Between the two plates of a motor's holding brake runs a disc that must pass 12 N m to a splined hub and float along it, so that it runs free when released. It carries two bonded friction rings, 70 mm outside, 53 mm inside and 1.5 mm thick, and measures 5.5 mm over both. The hub has 34 involute teeth of module 1.25, 45 mm over the tips. Taking the first ring's outer face as datum, the plate on that side has a 54 mm recess, 3.5 mm deep; the other plate starts at 5.5 mm, is 4.5 mm thick and has a 54 mm hole. The disc is slid onto the hub blind, far side first, in 2,000 motors a year.

The disc turns with the rotor all the time, so it should be light, yet its teeth need strength. It is turned from thick-walled 7075-T6 tube, and the spline is broached.

Two 1.5 mm rings leave 2.5 mm for the web. Spline teeth only that long would tip and wear, so the centre is a hub 8 mm long. It is flush with the first ring's face and stands 2.5 mm into the far plate's hole. At 52 mm it clears that hole by 1 mm all round and places the friction rings for bonding to within 0.5 mm.

At 12 N m the 34 teeth share 12 / 0.02125 = 565 N, under 20 N each if they bear evenly. The spline has play, so the disc floats.

At the far end the teeth are bevelled over 1.2 mm. That end meets the hub first, and the bevel helps the teeth find their gaps.

The part in CadQuery (millimetres):

```python
"""Friction disc. The splined carrier of the two linings."""

from math import acos, atan, cos, degrees, pi, radians, sin, tan
import cadquery as cq

DISC_T = 5.5
DISC_D = 70
LINING_T, DISC_HUB_D, DISC_HUB_L = 1.5, 52, 8  # DISC_T is taken over both linings
SPLINE_TEETH = 34
SPLINE_MODULE = 1.25
SPLINE_PLAY = 0.08
SPLINE_LEAD = 1.2


def polar(r, angle):
    return (r * cos(radians(angle)), r * sin(radians(angle)))


def gear_flank(teeth, module, shift=0.0, helix=0.0, backlash=0.0, tip=1.0, root=1.25):
    """An involute flank of 20 degrees in the transverse section: (radius, angle from the tooth's middle), from root to tip."""
    pitch_r = teeth * module / cos(radians(helix)) / 2
    pressure = atan(tan(radians(20)) / cos(radians(helix)))
    base_r, tip_r, root_r = pitch_r * cos(pressure), pitch_r + module * (tip + shift), pitch_r - module * (root - shift)
    half = (pi / 2 + 2 * shift * tan(radians(20))) / teeth - backlash / pitch_r / 2 + tan(pressure) - pressure
    start_r = max(base_r, root_r)
    radii = [start_r + (tip_r - start_r) * k / 4 for k in range(5)]
    flank = [(r, degrees(half - tan(acos(base_r / r)) + acos(base_r / r))) for r in radii]
    return [(root_r, flank[0][1]), *flank[1:]]


def gear_outline(teeth, flank):
    """The first tooth is centred on +X."""
    root_r, tip_r = flank[0][0], flank[-1][0]
    sketch = cq.Workplane("XY").moveTo(*polar(root_r, -flank[0][1]))
    for a in (360 * k / teeth for k in range(teeth)):
        sketch = (
            sketch.spline([polar(r, a - w) for r, w in flank[1:]], includeCurrent=True)
            .threePointArc(polar(tip_r, a), polar(tip_r, a + flank[-1][1]))
            .spline([polar(r, a + w) for r, w in reversed(flank[:-1])], includeCurrent=True)
            .threePointArc(polar(root_r, a + 180 / teeth), polar(root_r, a + 360 / teeth - flank[0][1]))
        )
    return sketch.close()


DISC_FLANK = gear_flank(SPLINE_TEETH, SPLINE_MODULE, backlash=-SPLINE_PLAY, tip=1.2, root=0.9)
DISC_BORE, DISC_ROOT_D = (2 * DISC_FLANK[k][0] for k in (0, -1))
# corners of the half section as (diameter, z)
DISC = [(DISC_HUB_D - 0.6, 0), (DISC_HUB_D, 0.3), (DISC_HUB_D, LINING_T), (DISC_D, LINING_T), (DISC_D, DISC_T - LINING_T), (DISC_HUB_D, DISC_T - LINING_T),
        (DISC_HUB_D, DISC_HUB_L - 0.3), (DISC_HUB_D - 0.6, DISC_HUB_L), (DISC_ROOT_D + 0.4, DISC_HUB_L), (DISC_BORE - 0.1, DISC_HUB_L - SPLINE_LEAD), (DISC_BORE - 0.1, 0)]

disc = (
    cq.Workplane("XZ")
    .polyline([(d / 2, z) for d, z in DISC])
    .close()
    .revolve(360, (0, 0, 0), (0, 1, 0))
    .cut(gear_outline(SPLINE_TEETH, DISC_FLANK).extrude(DISC_HUB_L))
)

result = disc
```
